Carries a two-axis rotation table on a bench and houses its electronics. Datum: centre of the underside, X along the tilt axis, Z up.

- Guard ring: flat underside at z 84.5; four M4 screws at (±53, ±39); 2.5 mm dowels at (−50.5, −34) and (50.5, 34). Its 50 mm drums lie along X at z 97, from x ±48 outward, and blend into the underside at 3 mm radius.
- Tilting frame: sweeps 65 mm radius about z 97, within x ±39.
- Control board 78 × 101 mm, four M3 at (±35, ±47). Plugs and leads reach x ±48 over y ±34.
- Heat bar inside the −Y wall: M2.5 screws at x 0 and ±43, z 13.
- Bottom cover 100.6 × 105.6 × 3 mm, let into the underside: four M2.5 screws at (±45.5, ±38).
- Two 8 mm lead tubes at (±46.2, 0).
- Micro-D connector on the −X end, z 11.5: flange 23.5 × 7.8 mm, jackscrews 18.2 mm apart.
- Bench: M4 bolts and 3 mm dowels, pattern free.
- Load: 100 N sideways at z 97.
- Clean laboratory; 100 a year.

The ring's seats must stay true to the bench face, so box and uprights are one piece of 6061-T6 milled from billet. Bolted uprights would add two joints in that path. At 100 a year a casting's tooling would not pay.

The box is 30 mm high, which leaves 2 mm under the sweeping frame. Its deck is 8 mm thick over the board bay. Flanges 5 mm thick stand out 11 mm at each end for the bench bolts. With plain edges, the connector boss would meet the end wall and the flange in two sharp inner corners, which no milling cutter can leave. So each side of the boss has a 2 mm radius where it meets the flange, which a 4 mm cutter makes from the end, along X. The radius stops 2 mm short of the dowel hole beside it.

The uprights are 5 mm thick, waisted to 64 mm and pierced by two 11 mm windows to save weight. Through the windows, 50 N on each upright at a 52.5 mm lever gives about 18 MPa. Their tops widen into pads 10 mm high, which hold 8.5 mm of M4 thread, 7 mm of it engaged. A 50.4 mm saddle clears each drum by 0.2 mm, so the drum never carries the ring.

The tubes are let into the uprights' inner faces, clear of the frame.

The part in FreeCAD (millimetres):

```python
"""Base."""

import math
import FreeCAD as App
import Part
from FreeCAD import Vector

AXIS_Z = 97  # where the two axes cross
PITCH = {2: 0.4, 2.5: 0.45, 3: 0.5, 4: 0.7}
CLEAR = {2: 2.2, 2.5: 2.7, 3: 3.4, 4: 4.5}
DOWEL_D = 2.5
PRESS = -0.02
BOX_L, BOX_W, BOX_H, BOX_R = 104, 110, 30, 2.5
FLANGE_L, FLANGE_W, FLANGE_T, FLANGE_R, FLANGE_BLEND = 126, 70, 5, 4, 3.1
MOUNT_HOLES = [(x, y) for x in (-58, 58) for y in (-28, 28)]  # for M4
MOUNT_DOWELS, MOUNT_DOWEL_D = [(-58, -20), (58, 20)], 3  # H7
UPRIGHT_T, UPRIGHT_W = 5, 90
UPRIGHT_X = BOX_L / 2 - UPRIGHT_T
WAIST_Y, WAIST_Z, WAIST_R = 52.5, 50.4, 20.5
WINDOW_D, WINDOW_Y, WINDOW_Z = 11, 15, 44.5
PAD_OUT, PAD_W, PAD_H, PAD_R = 6, 13, 10, 2
SADDLE_D, SADDLE_R = 50.4, 4  # its corners are rounded clear of the drum's blends, so that the ring lies on the pads alone
TUBE_PLACES = [(46.2, 0), (-46.2, 0)]
TUBE_SEAT_D = 8.1
BAY_L, BAY_W, BAY_H, BAY_R = 82, 102, 22, 3.2  # room for the board
PLUG_BAY_L, PLUG_BAY_W, BAR_BAY_W = 98, 69, 9.5  # and for its plugs and its heat bar
COVER_L = 101
COVER_W = 106
COVER_T = 3
COVER_R = 4
COVER_SUNK = 0.2
COVER_SCREWS = [(x, y) for x in (-45.5, 45.5) for y in (-38, 38)]
BOARD_SCREWS = [(x, y) for x in (-35, 35) for y in (-47, 47)]
POST_R, POST_H, POST_THREAD, LUG_THREAD, PAD_THREAD = 3.5, 2, 7, 6.5, 8.5
STUDS, STUD_Z = (-43, 0, 43), 13
BOSS_W, BOSS_TOP, BOSS_X, BOSS_R, BOSS_BLEND = 29, 17, 59, 1.5, 2  # the blend is milled along X
MICRO_W, MICRO_H, MICRO_T, MICRO_SCREWS, MICRO_Z = 23.5, 7.8, 2.4, 18.2, 11.5
MICRO_BODY = (13.97, 6.86)
MICRO_PLAY = 0.5
BOARD_Z = BAY_H - POST_H
RING_H = 25
RING_SCREWS = [(x, y) for x in (-53, 53) for y in (-39, 39)]
RING_DOWELS, RING_DOWEL_DEEP = [(-50.5, -34), (50.5, 34)], 4
UPRIGHT_TOP = AXIS_Z - RING_H / 2


def drum_plane(x, y, z=0):
    """A vertical plane through a point, Z outward from the centre, Y up."""
    out = Vector(x, y, 0).normalize()
    up = Vector(0, 0, 1)
    return App.Placement(Vector(x, y, z), App.Rotation(up.cross(out), up, out, "ZXY"))


def level(z):
    """A plane for holes that go down."""
    return App.Placement(Vector(0, 0, z), App.Rotation())


def upward(z):
    """A plane for holes that go up."""
    return App.Placement(Vector(0, 0, z), App.Rotation(Vector(1, 0, 0), 180))


def holes(plane, places, d, depth):
    """Holes that go down from a plane."""
    down = plane.Rotation.multVec(Vector(0, 0, -1))
    return [Part.makeCylinder(d / 2, depth, plane.multVec(Vector(x, y, 0)), down) for x, y in places]


def tapped(plane, places, d, depth, drilled=None):
    """Threads that end in their core holes, which are three pitches deeper as a rule."""
    return holes(plane, places, d, depth) + holes(plane, places, d - PITCH[d], drilled or depth + 3 * PITCH[d])


def outline(half):
    """A face with square corners (x, y, radius), given for its right half from the bottom up."""
    corners = half + [(-x, y, r) for x, y, r in reversed(half)]
    points = [Vector(x, y, 0) for x, y, r in corners]
    rounds = []
    for k, (x, y, r) in enumerate(corners):
        back = (points[k - 1] - points[k]).normalize()
        ahead = (points[(k + 1) % len(points)] - points[k]).normalize()
        middle = points[k] + (back + ahead) * (r * (1 - math.sqrt(0.5)))
        rounds.append((points[k] + back * r, middle, points[k] + ahead * r))
    edges = []
    for k, (start, middle, end) in enumerate(rounds):
        edges.append(Part.LineSegment(rounds[k - 1][2], start).toShape())
        if corners[k][2]:
            edges.append(Part.Arc(start, middle, end).toShape())
    return Part.Face(Part.Wire(edges))


def rounded_rectangle(length, width, r):
    """A centred rectangle with round corners."""
    return outline([(length / 2, -width / 2, r), (length / 2, width / 2, r)])


box = rounded_rectangle(BOX_L, BOX_W, BOX_R).extrude(Vector(0, 0, BOX_H))

# flanges, blended into the end walls
foot = outline([
    (BOX_L / 2, -BOX_W / 2, BOX_R),
    (BOX_L / 2, -FLANGE_W / 2, FLANGE_BLEND),
    (FLANGE_L / 2, -FLANGE_W / 2, FLANGE_R),
    (FLANGE_L / 2, FLANGE_W / 2, FLANGE_R),
    (BOX_L / 2, FLANGE_W / 2, FLANGE_BLEND),
    (BOX_L / 2, BOX_W / 2, BOX_R),
]).extrude(Vector(0, 0, FLANGE_T))
base = box.fuse(foot).removeSplitter()

# waisted upright, with a saddle for the drum
upright = Part.makeBox(UPRIGHT_T, UPRIGHT_W, UPRIGHT_TOP - BOX_H, Vector(UPRIGHT_X, -UPRIGHT_W / 2, BOX_H))
waist = Part.makeBox(UPRIGHT_T, 2 * WAIST_Y, WAIST_R, Vector(UPRIGHT_X, -WAIST_Y, BOX_H))
upright = upright.fuse(waist).removeSplitter()
for r, y, z in ((WAIST_R, -WAIST_Y, WAIST_Z), (WAIST_R, WAIST_Y, WAIST_Z), (SADDLE_D / 2, 0, AXIS_Z)):
    upright = upright.cut(Part.makeCylinder(r, UPRIGHT_T, Vector(UPRIGHT_X, y, z), Vector(1, 0, 0)))
upright = upright.removeSplitter()
saddle_corners = [
    e for e in upright.Edges
    if abs(e.CenterOfMass.z - UPRIGHT_TOP) < 1e-4 and abs(e.CenterOfMass.y) < SADDLE_D / 2
]
upright = upright.makeFillet(SADDLE_R, saddle_corners)

# pads under the ring
for way in (-1, 1):
    y = way * (UPRIGHT_W - PAD_W) / 2
    pad = Part.makeBox(PAD_OUT, PAD_W, PAD_H, Vector(BOX_L / 2, y - PAD_W / 2, UPRIGHT_TOP - PAD_H))
    pad_corners = [e for e in pad.Edges if e.BoundBox.ZLength > PAD_H / 2 and e.CenterOfMass.x > BOX_L / 2 + 1]
    upright = upright.fuse(pad.makeFillet(PAD_R, pad_corners))
upright = upright.removeSplitter()
upright = upright.cut(holes(drum_plane(BOX_L / 2, 0), [(-WINDOW_Y, WINDOW_Z), (WINDOW_Y, WINDOW_Z)], WINDOW_D, UPRIGHT_T))
base = base.fuse(upright).fuse(upright.rotated(Vector(0, 0, 0), Vector(0, 0, 1), 180)).removeSplitter()

# connector boss, its sides blended into the flange
boss = outline([
    (BOSS_W / 2 + 1.5 * BOSS_BLEND, 0, 0),
    (BOSS_W / 2 + 1.5 * BOSS_BLEND, FLANGE_T, 0),
    (BOSS_W / 2, FLANGE_T, BOSS_BLEND),
    (BOSS_W / 2, BOSS_TOP, BOSS_R),
]).extrude(Vector(0, 0, BOSS_X - BOX_L / 2))
boss.Placement = drum_plane(-BOX_L / 2, 0)
base = base.fuse(boss).removeSplitter()

# bay for the board, its plugs and the heat bar; the corners take the cover's screws
bay = outline([
    (PLUG_BAY_L / 2, -BAY_W / 2, BAY_R),
    (PLUG_BAY_L / 2, -BAY_W / 2 + BAR_BAY_W, BAY_R),
    (BAY_L / 2, -BAY_W / 2 + BAR_BAY_W, BAY_R),
    (BAY_L / 2, -PLUG_BAY_W / 2, BAY_R),
    (PLUG_BAY_L / 2, -PLUG_BAY_W / 2, BAY_R),
    (PLUG_BAY_L / 2, PLUG_BAY_W / 2, BAY_R),
    (BAY_L / 2, PLUG_BAY_W / 2, BAY_R),
    (BAY_L / 2, BAY_W / 2, BAY_R),
]).extrude(Vector(0, 0, BOARD_Z))
base = base.cut(bay)

# its roof, with ledges for the board in the corners
ledge_x, ledge_y = (v - POST_R for v in BOARD_SCREWS[-1])
roof = outline([
    (ledge_x, -BAY_W / 2, BAY_R),
    (ledge_x, -ledge_y, BAY_R),
    (BAY_L / 2, -ledge_y, BAY_R),
    (BAY_L / 2, -PLUG_BAY_W / 2, BAY_R),
    (PLUG_BAY_L / 2, -PLUG_BAY_W / 2, BAY_R),
    (PLUG_BAY_L / 2, PLUG_BAY_W / 2, BAY_R),
    (BAY_L / 2, PLUG_BAY_W / 2, BAY_R),
    (BAY_L / 2, ledge_y, BAY_R),
    (ledge_x, ledge_y, BAY_R),
    (ledge_x, BAY_W / 2, BAY_R),
]).extrude(Vector(0, 0, BAY_H))
base = base.cut(roof).removeSplitter()
base = base.cut(rounded_rectangle(COVER_L, COVER_W, COVER_R).extrude(Vector(0, 0, COVER_T + COVER_SUNK)))

boss_face = drum_plane(-BOSS_X, 0, MICRO_Z)
for size, depth in (((MICRO_W, MICRO_H), MICRO_T), (MICRO_BODY, BOSS_X - PLUG_BAY_L / 2)):
    pocket = rounded_rectangle(*(v + MICRO_PLAY for v in size), 1.6).extrude(Vector(0, 0, -depth))
    pocket.Placement = boss_face
    base = base.cut(pocket)

top = level(UPRIGHT_TOP)
for drills in (
    holes(boss_face, [(-MICRO_SCREWS / 2, 0), (MICRO_SCREWS / 2, 0)], 2, BOSS_X - PLUG_BAY_L / 2),
    tapped(top, RING_SCREWS, 4, PAD_THREAD, PAD_H),
    holes(top, RING_DOWELS, DOWEL_D + PRESS, RING_DOWEL_DEEP),
    holes(top, TUBE_PLACES, TUBE_SEAT_D, UPRIGHT_TOP - BAY_H),
    tapped(upward(BOARD_Z), BOARD_SCREWS, 3, POST_THREAD, BOX_H - BOARD_Z),
    holes(level(FLANGE_T), MOUNT_HOLES, CLEAR[4], FLANGE_T),
    holes(level(FLANGE_T), MOUNT_DOWELS, MOUNT_DOWEL_D, FLANGE_T),
    tapped(upward(COVER_T + COVER_SUNK), COVER_SCREWS, 2.5, LUG_THREAD),
    holes(drum_plane(0, -BOX_W / 2, STUD_Z), [(x, 0) for x in STUDS], CLEAR[2.5], (BOX_W - BAY_W) / 2),
):
    for drill in drills:
        base = base.cut(drill)

result = base.removeSplitter()
Part.show(result)
```
